Three cross-members lie on a robot's steel deck, between two 20 × 20 mm rails, and form the cradle for a cabinet full of liquid. With 200 robots a year that makes 600.

Measure from the member's middle, at deck level. The rails' inner faces are at x = ±160. The cabinet's underside is 32 mm up. On the front and rear members it stands on two turned steel feet, at x = ±88, each with a Ø10 spigot 4 mm long. The same two members hold the cradle down: the deck has M5 threads at x = ±130, and an M5 socket head is 8.5 mm across. The middle member has neither. Each foot presses with about 70 N.

Disinfectant may drip on it. One part number for all three places, please.

I use square steel tube, 20 × 20 × 2, so that it finishes level with the rails and leaves 12 mm for the feet. It is sawn to 320 mm, drilled, welded to the rails and powder coated. Even without help from the deck, a foot's 70 N, 72 mm from the rail, bends it by only 5 Nm, or about 10 MPa at the foot's hole.

The upper wall has four 10.2 mm holes. Those at ±88 locate the feet's spigots for welding. Those at ±130 let an M5 screw's head sink through to the lower wall, where a 6.6 mm hole holds it. The screw clamps only 2 mm of wall, not the hollow section, so it can't crush the tube. The 6.6 mm hole also leaves 0.8 mm each way for welding errors.

The middle member has the same holes and leaves them unused, which keeps one part number.

Disinfectant may drip on the tube, so no hole stays open on top. The feet close four of the cradle's twelve. The two at ±130 on the front and rear members, and all four on the middle one, get plugs: eight to a robot, of soft polyethylene with a sealing lip, for a 10.2 mm hole in a 2 mm wall. Without them, what drips in couldn't drain well, as the tube lies on the deck, and would rust the inside, where powder hardly reaches. They are pressed in once the cradle is screwed down, before the cabinet goes on. Between the upper wall and a screw's head they have 11 mm of room.

CAD program (CadQuery, mm):

```python
"""Bearer. Its upper holes take the feet, and let the cradle's screws down to its lower wall. z = 0 is the middle of the tube's height, 10 above the deck."""

import cadquery as cq

CLEAR = {3: 3.4, 4: 4.5, 5: 5.5, 6: 6.6}
HALF = 180
RAIL = 20
RAIL_WALL = 2
RAIL_R = 2.5
BEARER_L = 2 * (HALF - RAIL)
BEARER_BOLT, CRADLE_BOLT, BEARER_HOLE = 88, 130, 10.2


def discs(spots, d):
    return cq.Workplane("XY").pushPoints(spots).circle(d / 2)


def square_tube(length):
    bore = RAIL - 2 * RAIL_WALL
    inside = cq.Workplane("XY").box(length, bore, bore).edges("|X").fillet(RAIL_R - RAIL_WALL)
    return cq.Workplane("XY").box(length, RAIL, RAIL).edges("|X").fillet(RAIL_R).cut(inside)


bearer = square_tube(BEARER_L)
bearer = bearer.cut(discs([(-CRADLE_BOLT, 0), (CRADLE_BOLT, 0)], CLEAR[6]).extrude(RAIL, both=True))
# Upper holes without a foot are plugged once the cradle is screwed down
bearer = bearer.cut(
    discs([(way * x, 0) for x in (BEARER_BOLT, CRADLE_BOLT) for way in (-1, 1)], BEARER_HOLE).extrude(RAIL)
)

result = bearer
```
